This piece carries a drone's propeller on its motor's bell. Zero is the bell's flat top, 20 mm across, with three M2 threads on a 15 mm circle. The motor's 4 mm shaft stands 2 mm proud in the middle. M2 socket screws have heads 3.8 mm across and 2 mm high. The propeller is nylon, with a hub 20 mm across and 8 mm high and a 6.05 mm bore; a 1.6 mm washer and an M6 locknut 8 mm high hold it. It must run true at 7,100 rpm, under 13 N of thrust and 0.29 N m of torque, and now and then a blade hits the ground. Users change propellers outdoors. We need 4,800 a year.

Running true matters most, so everything that centres is turned on one axis. A bore of 4.05 mm, 2.5 mm deep, finds the motor's shaft, and the 6 mm stud centres the hub. I choose 7075-T6, because a blade strike bends the stud and this alloy is strong for its weight.

A 20 mm flange, 2.5 mm thick, matches the bell and takes the three screws. At 7.5 mm radius they share 0.29 / 0.0075 = 39 N. The neck above it is 10.5 mm across: the screw heads begin 5.6 mm from the axis, so it clears them by 0.35 mm. It lifts the hub's seat to 9 mm, well above the heads.

The seat drives the propeller by friction. At a mean radius of 4.1 mm and 0.15 friction that takes about 470 N of clamping, 8 MPa on the nylon. The stud is 19 mm long: hub, washer and nut use 17.6 mm and the tip's chamfer takes 0.7 mm, so full thread ends 0.7 mm above the top of the locknut. On an 18 mm stud it would end 0.3 mm below.

CAD program (CadQuery, mm):

```python
"""Prop adapter. The bell's flat top, the brief's zero, lies at z = 28 here; the stud points up."""

from math import cos, radians, sin
import cadquery as cq

M2_CLEAR = 2.4
CAP_TOP_D = 20
CAP_TOP = 28
ADAPTER_T, ADAPTER_NECK_D, ADAPTER_PCD, ADAPTER_ANGLES = 2.5, 10.5, 15, (60, 180, 300)
ADAPTER_PILOT_D, ADAPTER_PILOT_DEPTH = 4.05, 2.5
PROP_SEAT_Z = 37
STUD_D = 6
STUD_TOP = 56  # brings the whole chamfer out of the locknut
BREAK = 0.3


def polar(r, angle):
    return (r * cos(radians(angle)), r * sin(radians(angle)))


def half_section(points):
    """The section of a round piece, from (radius, z) points."""
    return cq.Workplane("XZ").polyline(points).close()


ADAPTER_BOLTS = [polar(ADAPTER_PCD / 2, a) for a in ADAPTER_ANGLES]
ADAPTER_OUTSIDE = [(STUD_D / 2 - 0.7, STUD_TOP), (STUD_D / 2, STUD_TOP - 0.7), (STUD_D / 2, PROP_SEAT_Z), (ADAPTER_NECK_D / 2, PROP_SEAT_Z),
                   (ADAPTER_NECK_D / 2, CAP_TOP + ADAPTER_T), (CAP_TOP_D / 2 - BREAK, CAP_TOP + ADAPTER_T), (CAP_TOP_D / 2, CAP_TOP + ADAPTER_T - BREAK), (CAP_TOP_D / 2, CAP_TOP)]

adapter = (
    half_section([(0, STUD_TOP)] + ADAPTER_OUTSIDE + [(0, CAP_TOP)])
    .revolve(360, (0, 0, 0), (0, 1, 0))
    .copyWorkplane(cq.Workplane("XY", origin=(0, 0, CAP_TOP)))
    .circle(ADAPTER_PILOT_D / 2)
    .cutBlind(ADAPTER_PILOT_DEPTH)
    .pushPoints(ADAPTER_BOLTS)
    .circle(M2_CLEAR / 2)
    .cutThruAll()
)

result = adapter
```
